A seabed lander has a frame of 31.75 mm tubes. This part joins three of them at a top front corner and takes one leg of the lifting rope. Two are needed a year.

- Datum: the point where the three tube axes cross at right angles. One tube runs back, one sideways toward the lander's middle, one down. Each ends 22 mm from the datum. Each has a 4.1 mm rivet hole: on top of the two level tubes, 50 mm from the datum, and on the side of the upright one that faces away from the sideways tube, 47 mm below the datum.
- An eye bolt stands upright between the two level tubes, 36 mm from each axis. It passes through two flanged steel bushes, one from above and one from below. Their barrels are 18 mm across and 8.85 mm long, their flanges 30 mm across. They clamp this part and must not meet. The upper barrel starts 4 mm above the level axes.
- The rope pulls up to 580 N at rest and 1,150 N in a snatch, 19° upward, at a point 25 mm above the level axes.
- Sea water to 600 bar, salt, sun on deck.

Two a year can't pay for a mould, and a shape with sockets in three directions is awkward to machine. Printed PA12 suits both.

Each arm is 86 mm long and 39 across, with a socket 64 mm deep. The socket's 32.1 mm bore leaves just under 0.2 mm all round for adhesive, and each arm has a flat seat for a rivet as well.

The pull is nearly level, so the eye sits in a solid pad that fills the angle between the two level arms and reaches 83 mm along each. The pad is 18 mm thick. The two barrels add up to 17.7, so at the drawn thickness their ends stay 0.3 mm apart and the flanges grip the nylon. But a print can come out 0.3 mm thin, and then the barrels would meet. So measure each pad before the bushes go in, and if it is under 18 mm, face the barrels' ends until together they are 0.3 mm shorter than the pad is thick. In a snatch the barrels press on it with a mean of 1,150 / (18 × 17.7) = 3.6 MPa. But the pull acts 30 mm above the pad's middle and tilts the bushes, so I estimate a peak of 16 MPa, of the nylon's 45.

A 6 mm gusset with an 8 mm bead along its free edge braces the rearward arm against the post, and a smaller one braces the sideways arm. The mitres between the arms are rounded to 4 mm.

CAD program (build123d, mm):

```python
"""Top corner right. The origin is the datum and z points up; the rearward tube runs along +x, the sideways one along -y.
The direction names below are the drawing's: BACK is +y, not the lander's rear."""

from functools import cache
from typing import NamedTuple
from build123d import *

INCH = 25.4
UP, DOWN, RIGHT, LEFT, BACK, FRONT = (0, 0, 1), (0, 0, -1), (1, 0, 0), (-1, 0, 0), (0, 1, 0), (0, -1, 0)
STANDING, HANGING = (Align.CENTER, Align.CENTER, Align.MIN), (Align.CENTER, Align.CENTER, Align.MAX)


class Bore(NamedTuple):
    """A drilled hole, with its thread, countersink or counterbore."""
    d: float
    depth: float
    tap: float = 0
    tap_depth: float = 0
    pitch: float = 0
    sink: float = 0
    seat: float = 0
    seat_depth: float = 0
    reamed: bool = False


def frame(at, z=UP, x=None):
    return Plane(origin=at, z_dir=z, x_dir=x).location


TUBE_D = 1.25 * INCH
TUBE_R = TUBE_D / 2
SOCKET_D, FITTING_D, ARM, TUBE_STOP, LEAD_IN = 32.1, 39, 86, 22, 0.6
FITTING_R = FITTING_D / 2
FITTING_BLEND = 4
MOUTH_R = 1
WEB_T = 6
WEB_BEAD = 8
GUSSET_REACH = 70
KNEE = (34, 62)
EYE_OFFSET, EYE_SEAT = 36, 7
EYE_PAD_T = 18
EYE_PAD_REACH = 83
EYE_BUSH_D = 18
EYE_FLANGE_T = 3
EYE_PAD_TOP = EYE_SEAT - EYE_FLANGE_T
RIVET_HOLE = 4.1
RIVET_FLAT_D = 9
RIVET_SEAT = 18.9
RAIL_RIVET = 50
POST_RIVET = 47


def drill(holes):
    """Cuts holes into the part that is being built; threads stand at their major diameter."""
    for at, along, bore in holes:
        with Locations(frame(at, -Vector(along))):
            for d, depth in ((bore.d, bore.depth), (bore.tap, bore.tap_depth), (bore.seat, bore.seat_depth)):
                if d:
                    Cylinder(d / 2, depth, align=HANGING, mode=Mode.SUBTRACT)
            if bore.sink:
                Cone(0, bore.sink / 2, bore.sink / 2, align=HANGING, mode=Mode.SUBTRACT)


def socket(mouth, outward, depth):
    """A seat for the frame tube, with its lead-in."""
    with Locations(frame(mouth, outward)):
        Cylinder(SOCKET_D / 2, depth, align=HANGING, mode=Mode.SUBTRACT)
        Cone(SOCKET_D / 2, SOCKET_D / 2 + LEAD_IN, LEAD_IN, align=HANGING, mode=Mode.SUBTRACT)


def rivet_seat(on_axis, outward):
    with Locations(frame(Vector(on_axis) + Vector(outward) * RIVET_SEAT, outward)):
        Cylinder(RIVET_FLAT_D / 2, 2, align=STANDING, mode=Mode.SUBTRACT)
        Cylinder(RIVET_HOLE / 2, 5, align=HANGING, mode=Mode.SUBTRACT)


def web(plane, first, second, bead=0):
    """A gusset between two arms of a fitting, which reaches so far along each; a round bead stiffens its free edge."""
    with BuildSketch(plane) as outline:
        Polygon((0, 0), (first, 0), (first, TUBE_R), (TUBE_R, second), (0, second), align=None)
    extrude(outline.sketch, WEB_T / 2, both=True)
    if bead:
        a, b = [plane.from_local_coords(p) for p in ((first - bead / 2, TUBE_R), (TUBE_R, second - bead / 2))]
        with Locations(frame((a + b) / 2, b - a, plane.z_dir)):
            Cylinder(bead / 2, (b - a).length + bead)


def blend_arms(fitting):
    """Rounds the mitres between a fitting's arms, and the rims of their mouths."""
    rims = [e for e in fitting.edges().filter_by(GeomType.CIRCLE) if e.is_closed]
    fillet(rims, MOUTH_R)
    fillet([e for e in fitting.edges() if e.geom_type in (GeomType.ELLIPSE, GeomType.BSPLINE)], FITTING_BLEND)


@cache
def top_corner():
    with BuildPart() as corner:
        Sphere(FITTING_R + 0.2, rotation=(35, 25, 0))
        for way in (RIGHT, BACK, DOWN):
            with Locations(frame((0, 0, 0), way)):
                Cylinder(FITTING_R, ARM, align=STANDING)
        blend_arms(corner)
        with BuildSketch(Plane.XY.offset(EYE_PAD_TOP)):
            Polygon((0, 0), (EYE_PAD_REACH, 0), (EYE_PAD_REACH, FITTING_R + 1), (FITTING_R + 1, EYE_PAD_REACH), (0, EYE_PAD_REACH), align=None)
        extrude(amount=-EYE_PAD_T)
        web(Plane(x_dir=RIGHT, z_dir=BACK, origin=(0, 0, 0)), GUSSET_REACH, GUSSET_REACH + 5, WEB_BEAD)
        web(Plane(x_dir=BACK, z_dir=LEFT, origin=(0, 0, 0)), *KNEE)
        for way in (RIGHT, BACK, DOWN):
            socket(Vector(way) * ARM, way, ARM - TUBE_STOP)
        rivet_seat((RAIL_RIVET, 0, 0), UP)
        rivet_seat((0, RAIL_RIVET, 0), UP)
        rivet_seat((0, 0, -POST_RIVET), FRONT)
    return corner.part


@cache
def make_top_corner_left():
    """The left-hand corner, which is mirrored below to give this part.
    The eye pulls up to 580 N at rest and 1150 N in a snatch, 19 degrees above the level tubes: an estimated 16 MPa in the pad, of the nylon's 45."""
    with BuildPart() as corner:
        add(top_corner())
        drill([((EYE_OFFSET, EYE_OFFSET, EYE_PAD_TOP), DOWN, Bore(EYE_BUSH_D + 0.2, EYE_PAD_T, sink=EYE_BUSH_D + 1.4))])
    return corner.part


with BuildPart() as corner:
    add(make_top_corner_left())
    mirror(about=Plane.XZ, mode=Mode.REPLACE)

result = corner.part
```
